Rear half of the tilting cradle under a camera clamp. Datum: tilt axis along x, joint with the front half at y 0, z up, mm.

- Shaft: hexagon, 13 across flats, flats up and down. Two M3 x 20 cap screws at x ±17, y 0, heads seated at z 15.4, pull the cradle onto it.
- Front half: 41 wide, stepping in at z 15.5 to a 30 neck. Its 4.2 x 1.5 spigots at (x, z) (0, 20.3), (±15.3, -11.5) take 2.2 x 13 screws from behind, 8.5 deep.
- Clamp: lies at z 24.5; 8 mm centring hole, 2 deep, at x 0, y 0; a 2.9 mm screw at (-9.6, -24.5) enters 6.5.
- Deck: at z -20, cleared up to 30 degrees of tilt. Posts at x -21.7 and 23.5.
- Cable: 6 wide, from below at x -3, y -16, swinging with the tilt.
- Load: 20 N, 95 above the axis; 1.2 N m on the shaft.
- 20,000 a year.

The half must pass 1.2 N m to a hexagon through thin walls, so I use PA6-GF30. It is a shell, 1.8 to 2.4 mm thick, open at the joint, so the mould pulls along y. One slide forms the flat top and its screw hole.

Half-hexagon saddles in the side walls grip the shaft without a key. Two inner ribs rest on its top flat, beside the M3 screws that pull down.

The underside has a flat flank at 32 degrees, 19.8 mm from the axis. As the cradle tilts back, the flank turns parallel to the deck before it can touch, which gives the clearance with the most room inside.

The joint screws seat 6 mm behind the joint and the spigots reach 1.5 mm back to meet them, which leaves 8.5 of their 13 mm for the front half. Recesses 4.3 mm across take its spigots. Half of a 2 mm high boss on top centres the clamp.

The cable's slot is 10.4 mm wide and runs 18.5 mm back from the joint, so the cable is laid in, not threaded.

The part in CadQuery (millimetres):

```python
"""Cradle back, with z measured from the table: the tilt axis is at z 84."""

import math
import cadquery as cq

TILT_Z = 84
DRAFT, FINE_DRAFT, SHUT_OFF = 1, 0.5, 3  # the last where the mould's steel shuts on steel
PILOT_29 = 2.4
CLEAR_22 = 2.4
SEAT_MOUTH = 0.4
DECK_Z = 64
RIBBON_AT, RIBBON_SLOT = (-3, -16), (-18.5, -6)  # the deck's slot, along y; the cradle's own runs from the joint to the same rear end
HEX_AF = 13
CRADLE_W, CRADLE_L, CRADLE_Z = 41, 59, 67.5
FLANK_ANGLE, FLANK_REACH, KEEL_R, CHINE_R = 32, 19.8, 30, 13  # the belly clears the deck to 32 degrees
LEDGE_Z, NECK_W, NECK_R, CRADLE_TOP = 99.5, 30, 3, 108.5
BRIM_W, BRIM_Z = 34.4, 106.5  # the neck flares out again under the clamp
LEDGE_SCREW_X, LEDGE_SEAT = 17, LEDGE_Z - 0.1
SADDLE_MOUTH, CRADLE_SLOT_W = 0.5, 10.4  # the outer rim of each saddle and the ribbon's slot open toward the joint
TOP_SCREW, LOW_SCREWS = (0, 104.3), [(-15.3, 72.5), (15.3, 72.5)]
CRADLE_SCREW_Y, CRADLE_SPIGOT = -6, (4.2, 1.5)  # the front's bosses enter the back
CLAMP_SCREW, SPIGOT_D = (-9.6, -24.5), 8
CLAMP_FLOOR = 10
POCKET_FLOOR = 2
PLATE_Z = CRADLE_TOP + CLAMP_FLOOR
REAR = -CRADLE_L / 2
WAY = {"X": cq.Vector(1, 0, 0), "Y": cq.Vector(0, 1, 0), "Z": cq.Vector(0, 0, 1)}


def rise(length, angle):
    return length * math.tan(math.radians(angle))


def both(half):
    return (-half, half)


def across(axis, at):
    """The sketch plane square to an axis: (y, z) across X, (x, z) across Y, (x, y) across Z."""
    name = {"X": "YZ", "Y": "XZ", "Z": "XY"}[axis]
    return cq.Plane.named(name, (WAY[axis] * at).toTuple())


def outline(points):
    """A polygon; a third number rounds that corner."""
    if sum(a[0] * b[1] - b[0] * a[1] for a, b in zip(points, [*points[1:], points[0]])) < 0:
        points = points[::-1]
    corners = [cq.Vector(p[0], p[1], 0) for p in points]
    stops = []
    for i, corner in enumerate(corners):
        radius = points[i][2] if len(points[i]) > 2 else 0
        if radius:
            back = (corners[i - 1] - corner).normalized()
            ahead = (corners[(i + 1) % len(corners)] - corner).normalized()
            half = back.getAngle(ahead) / 2
            reach = radius / math.tan(half)
            middle = (back + ahead).normalized() * (radius / math.sin(half) - radius)
            stops.append([corner + back * reach, corner + middle, corner + ahead * reach])
        else:
            stops.append([corner])
    edges = []
    for stop, following in zip(stops, [*stops[1:], stops[0]]):
        if len(stop) == 3:
            edges.append(cq.Edge.makeThreePointArc(*stop))
        edges.append(cq.Edge.makeLine(stop[-1], following[0]))
    return cq.Wire.assembleEdges(edges)


def mirrored(half):
    """The whole outline from its right half."""
    return [*half, *[(-p[0], *p[1:]) for p in reversed(half)]]


def prism(axis, points, start, end, draft=0):
    """An outline extruded along an axis; it narrows from start by the draft."""
    plane, base = across(axis, start), outline(points)
    height = cq.Vector(0, 0, (end - start) * plane.zDir.dot(WAY[axis]))
    if draft:
        tip = base.offset2D(-rise(abs(end - start), draft), "intersection")[0].translate(height)
        solid = cq.Solid.makeLoft([base, tip])
    else:
        solid = cq.Solid.extrudeLinear(base, [], height)
    return cq.Workplane(obj=solid.moved(cq.Location(plane)))


def slab(axis, u, v, start, end, radius=0, draft=0):
    return prism(axis, [(u[0], v[0], radius), (u[1], v[0], radius), (u[1], v[1], radius), (u[0], v[1], radius)], start, end, draft)


def rod(axis, d, start, end, at=((0, 0),), draft=0):
    """Round bosses or holes along an axis, d across at start."""
    length, way, plane = abs(end - start), WAY[axis] * math.copysign(1, end - start), across(axis, start)
    spots = [plane.toWorldCoords(p) for p in at]
    if draft:
        rods = [cq.Solid.makeCone(d / 2, d / 2 - rise(length, draft), length, p, way) for p in spots]
    else:
        rods = [cq.Solid.makeCylinder(d / 2, length, p, way) for p in spots]
    return cq.Workplane().newObject(rods)


def mouth(axis, d, start, way, at=((0, 0),), size=SEAT_MOUTH):
    """The lead-in chamfer of a hole that runs from start the given way."""
    return rod(axis, d + 2 * size, start, start + way * (size + 0.2), at, 45)


def pilot(axis, d, start, end, at):
    """Cored holes for thread-forming screws, with draft and a lead-in."""
    return rod(axis, d + 0.05, start, end, at, FINE_DRAFT).union(
        mouth(axis, d + 0.05, start, math.copysign(1, end - start), at, 0.3)
    )


def hexagon(flats):
    return [(flats / math.sqrt(3) * math.cos(a), flats / math.sqrt(3) * math.sin(a)) for a in (math.radians(60 * k) for k in range(6))]


def about(centre, size):
    return (centre - size / 2, centre + size / 2)


def cradle_side(inset=0):
    """The cradle seen along the tilt axis: a round keel, a flat flank and a round chine."""
    end, keel, reach, slope = CRADLE_L / 2 - inset, CRADLE_Z + inset, FLANK_REACH - inset, math.radians(FLANK_ANGLE)
    start, lift = (reach - (TILT_Z - keel) * math.cos(slope)) / math.sin(slope), rise(CRADLE_L / 2, FINE_DRAFT)
    belly = [
        (0, keel),
        (-start - lift / math.tan(slope), keel + lift, KEEL_R - inset),
        (-end, keel + rise(end - start, FLANK_ANGLE), CHINE_R - inset),
    ]
    return prism("X", [*belly, (-end, CRADLE_TOP), (0, CRADLE_TOP)], -CRADLE_W, CRADLE_W)


def cradle_hull():
    wide, neck, brim = CRADLE_W / 2, NECK_W / 2, BRIM_W / 2
    groove = [(neck, LEDGE_Z, NECK_R), (neck, BRIM_Z - (brim - neck), NECK_R), (brim, BRIM_Z)]

    def rounded(edge):
        x, y, z = edge.positionAt(0.5).toTuple()
        inner = abs(x) < wide - 1 and abs(y) < CRADLE_L / 2 - 0.1
        return abs(x) > neck - 1 and abs(y) > 1 and z < CRADLE_TOP - 0.1 and not inner

    return (
        prism("Y", mirrored([(wide, DECK_Z), (wide, LEDGE_Z), *groove, (brim, PLATE_Z)]), 0, REAR, FINE_DRAFT)
        .intersect(cradle_side())
        .edges()
        .filter(rounded)
        .fillet(0.7)
    )


def cradle_room():
    """The hollow of a half, less its ribs and bosses"""
    wide, ledge, saddle = CRADLE_W / 2 - 1.8, LEDGE_Z - 2, TILT_Z + HEX_AF / 2 - 0.5
    boss_x, boss_y = CLAMP_SCREW
    section = [(wide, DECK_Z), (wide, ledge, 0.6), (14.5, ledge, 0.6), (14.5, saddle), (12.6, saddle), (12.6, CRADLE_TOP - 2.2, 0.6)]
    room = prism("Y", mirrored(section), 0, REAR, FINE_DRAFT).intersect(cradle_side(2))
    grow = 3.7
    for x, z in LOW_SCREWS:
        room = room.cut(slab("Y", sorted((x - math.copysign(grow, x), 2 * x)), (DECK_Z, z + grow), 0, REAR, grow - 0.5, -FINE_DRAFT))
    grow = 4.3
    room = room.cut(slab("Y", about(TOP_SCREW[0], 2 * grow), (TOP_SCREW[1] - grow, PLATE_Z), 0, REAR, grow - 0.5, -FINE_DRAFT))
    boss = [(boss_x + 3, boss_y + 3, 2.5), (-NECK_W / 2, boss_y + 3), (-NECK_W / 2, REAR), (boss_x + 3.2, REAR)]
    return room.cut(prism("Z", boss, CRADLE_TOP, LEDGE_Z))


def cradle_notches():
    """What opens toward the joint of the halves: the shaft's saddles, the ledge screws' seats and the ribbon's slot."""
    ledge_screws, flat, rim = [(x, 0) for x in both(LEDGE_SCREW_X)], HEX_AF / 2 + 0.02, CRADLE_W / 2 - SADDLE_MOUTH
    corner = rise(flat, 30)
    opened = flat + rise(corner, SHUT_OFF)
    notches = prism("X", [(y, TILT_Z + z) for y, z in hexagon(2 * flat)], -rim, rim)
    flared = [(0, -opened), (-corner, -flat), (-2 * corner, 0), (-corner, flat), (0, opened)]
    for out in (-1, 1):
        notches = notches.union(prism("X", [(y, TILT_Z + z) for y, z in flared], out * rim, out * CRADLE_W))
    return (
        notches.intersect(slab("Y", both(CRADLE_W / 2 + 2), (DECK_Z, LEDGE_Z), 0, REAR, draft=SHUT_OFF))
        .union(rod("Z", 6.6, LEDGE_SEAT, CRADLE_TOP, ledge_screws))
        .union(rod("Z", 3.2, TILT_Z, LEDGE_SEAT, ledge_screws))
        .union(slab("Y", about(RIBBON_AT[0], CRADLE_SLOT_W), (CRADLE_Z - 2, TILT_Z - 7), 0, RIBBON_SLOT[0], draft=SHUT_OFF))
    )


def cradle_half():
    # half of the clamp's pilot
    spigot = rod("Z", SPIGOT_D - 0.15, CRADLE_TOP - 0.5, CRADLE_TOP + POCKET_FLOOR, draft=2).intersect(
        slab("Z", both(SPIGOT_D), (-SPIGOT_D, 0), LEDGE_Z, PLATE_Z)
    )
    return (
        cradle_hull()
        .union(spigot)
        .cut(cradle_room())
        .cut(cradle_notches())
        .cut(pilot("Z", PILOT_29, CRADLE_TOP, LEDGE_Z + 1.3, [CLAMP_SCREW]))
    )


screws = [TOP_SCREW, *LOW_SCREWS]
back = (
    cradle_half()
    .cut(rod("Y", 6.2, REAR, CRADLE_SCREW_Y, [TOP_SCREW], DRAFT))
    .cut(rod("Y", 5, REAR, CRADLE_SCREW_Y, LOW_SCREWS, FINE_DRAFT))
    .cut(rod("Y", CLEAR_22 + 0.1, 0, CRADLE_SCREW_Y, screws, FINE_DRAFT))
    .cut(rod("Y", CRADLE_SPIGOT[0] + 0.1, 0, -CRADLE_SPIGOT[1] - 0.2, screws))
    .cut(mouth("Y", CRADLE_SPIGOT[0] + 0.1, 0, -1, screws, 0.3))
)

result = back
```
